Design the fixed internal gear that both stages of a small planetary gearhead share. z = 0 is the housing's seating face, rearward positive.

- Output stage: four 36-tooth planets, 10 wide, centred at z = -17 on a 36 mm circle; 238 N at each mesh.
- Input stage: three 42-tooth planets, 8 wide, centred at z = 5.6 on a 32.4 mm circle; 88 N at each mesh. Their carrier is free to centre itself in its meshes.
- All planets: module 0.6, 20°, shifted by -0.3. They may run out by 0.02 mm, and must still share the load.
- Housing and adapter each centre the gear in an 85 mm register 1.9 deep, from z = 0 and z = 4. Eight M4 screws on a 77 mm circle, first at 22.5°, pass between them. A 64 × 1.5 O-ring seals on each face, in a rebate of the neighbour, 67.5 mm across and 1.15 deep.
- Both neighbours are bored 64 mm; the adapter's bore ends at z = 12.
- We cannot finish teeth after hardening.
- Greased; 3,000 a year.

Both stages give the same pitch diameter, 36 + 21.6 = 32.4 + 25.2 = 57.6 mm, so one broach cuts 96 teeth right through.

Since nothing can correct the teeth after heat, the blank is 42CrMo4 tube, already quenched and tempered. It is turned and broached while its wall is thick, and only then thinned.

The 4 mm flange is the only support. In front of it a 60.5 mm sleeve runs free for 22.5 mm, with 0.9 behind the tooth roots and 1.75 to the housing. The output planets mesh near its free end, where it can bend. I estimate that 0.02 mm of run-out then costs a planet 100 N and the sleeve 140 MPa. Behind the flange the wall is 1.9 mm and hardly gives; there the three input planets share the load because their carrier centres itself between them.

The flange measures 84.98 and its rim is ground, because it centres the teeth. It has eight 4.5 mm holes, and its flat faces close both O-rings.

CAD program (build123d, mm):

```python
"""Ring gear. Held at its flange only, so that the thin sleeve gives to the output planets."""

import math
from build123d import *

SLIP = 0.02  # off a spigot in an H7 bore
CLEAR = {2: 2.4, 3: 3.4, 4: 4.5, 6: 6.6}


def around(count, start=0.0):
    return [start + k * 360 / count for k in range(count)]


def polar(r, angle):
    return r * math.cos(math.radians(angle)), r * math.sin(math.radians(angle))


def circle_of(diameter, angles):
    return [polar(diameter / 2, a) for a in angles]


MODULE, PRESSURE_ANGLE, SHIFT = 0.6, 20, 0.3  # suns are shifted out, planets and ring in
RING_TEETH, RING_TIP_D = 96, 56.3
IN_SUN_TEETH = 12
IN_PLANET_TEETH = 42
OUT_SUN_TEETH = 24
OUT_PLANET_TEETH = 36
THINNING = {IN_SUN_TEETH: 0.005, IN_PLANET_TEETH: 0.02, OUT_SUN_TEETH: 0.006, OUT_PLANET_TEETH: 0.004, RING_TEETH: 0}


def tip_d(teeth, shift):
    return MODULE * (teeth + 2 + 2 * shift)


RING_FLANGE_D = 85
RING_FLANGE_T = 4
RING_OD = 62.5
RING_FRONT = -22.5
RING_REAR = 10.5
RING_SLEEVE_D = 60.5  # 0.9 behind the teeth: 0.02 of run-out costs an output planet 100 N and the sleeve 140 MPa
COVER_PCD = 77
COVER_ANGLES = around(8, 22.5)
RING_OUTSIDE = [(RING_SLEEVE_D, RING_FRONT, "C0.2"), (RING_SLEEVE_D, 0, "R1"), (RING_FLANGE_D - SLIP, 0, "C0.3"), (RING_FLANGE_D - SLIP, RING_FLANGE_T, "C0.3"),
                (RING_OD, RING_FLANGE_T, "R0.5"), (RING_OD, RING_REAR, "C0.5")]
RING_INSIDE = [(RING_TIP_D, RING_FRONT, "C0.5"), (RING_TIP_D, RING_REAR, "C0.5")]


def turned(outside, inside=()):
    """The half section of a turned piece: the outside from front to rear, and the bore likewise."""
    corners = [*outside, *inside[::-1]] if inside else [(0, outside[0][1]), *outside, (0, outside[-1][1])]
    with BuildSketch(Plane.XZ) as section:
        Polygon(*[(c[0] / 2, c[1]) for c in corners], align=None)
        for d, z, edge in (c for c in corners if len(c) > 2):
            corner = section.vertices().sort_by_distance((d / 2, z, 0))[0]
            (chamfer if edge[0] == "C" else fillet)(corner, float(edge[1:]))
    return section.sketch


def flank(teeth, shift, thinning, low, high, steps=4):
    """An involute flank between two radii, as (radius, angle from the tooth's middle)."""
    alpha = math.radians(PRESSURE_ANGLE)
    base = MODULE * teeth / 2 * math.cos(alpha)
    half = (math.pi / 2 + 2 * shift * math.tan(alpha) - thinning / MODULE) / teeth + math.tan(alpha) - alpha
    first, last = (math.sqrt(max(r / base, 1) ** 2 - 1) for r in (low, high))
    rolls = [math.sqrt(first ** 2 + (last ** 2 - first ** 2) * k / steps) for k in range(steps + 1)]
    return [(base * math.hypot(1, t), math.degrees(half - t + math.atan(t))) for t in rolls]


def pattern_of(side, teeth):
    """Tooth spaces all round, from one flank; a tooth stands on +x."""
    with BuildSketch() as space:
        with BuildLine():
            for way in (-1, 1):
                Spline(*[polar(r, way * b) for r, b in side[1:]])
                Line(*[polar(r, way * b) for r, b in side[:2]])
            for r, b in (side[0], side[-1]):
                ThreePointArc(*[polar(r, way * b) for way in (-1, 0, 1)])
        make_face()
    with BuildSketch() as spaces:
        with PolarLocations(0, teeth, 180 / teeth):
            add(space.sketch)
    return spaces.sketch


def ring_flank(steps=4):
    """From the bore outward along a broached tooth space."""
    side = flank(RING_TEETH, -SHIFT, -THINNING[RING_TEETH], RING_TIP_D / 2, tip_d(RING_TEETH, -SHIFT) / 2 + 0.25 * MODULE, steps)
    return [(RING_TIP_D / 2 - 0.2, side[0][1]), *side]


with BuildPart() as ring:
    revolve(turned(RING_OUTSIDE, RING_INSIDE), Axis.Z)
    extrude(pattern_of(ring_flank(), RING_TEETH), RING_REAR - RING_FRONT, both=True, mode=Mode.SUBTRACT)
    with Locations(*circle_of(COVER_PCD, COVER_ANGLES)):
        Hole(CLEAR[4] / 2)

result = ring.part
```
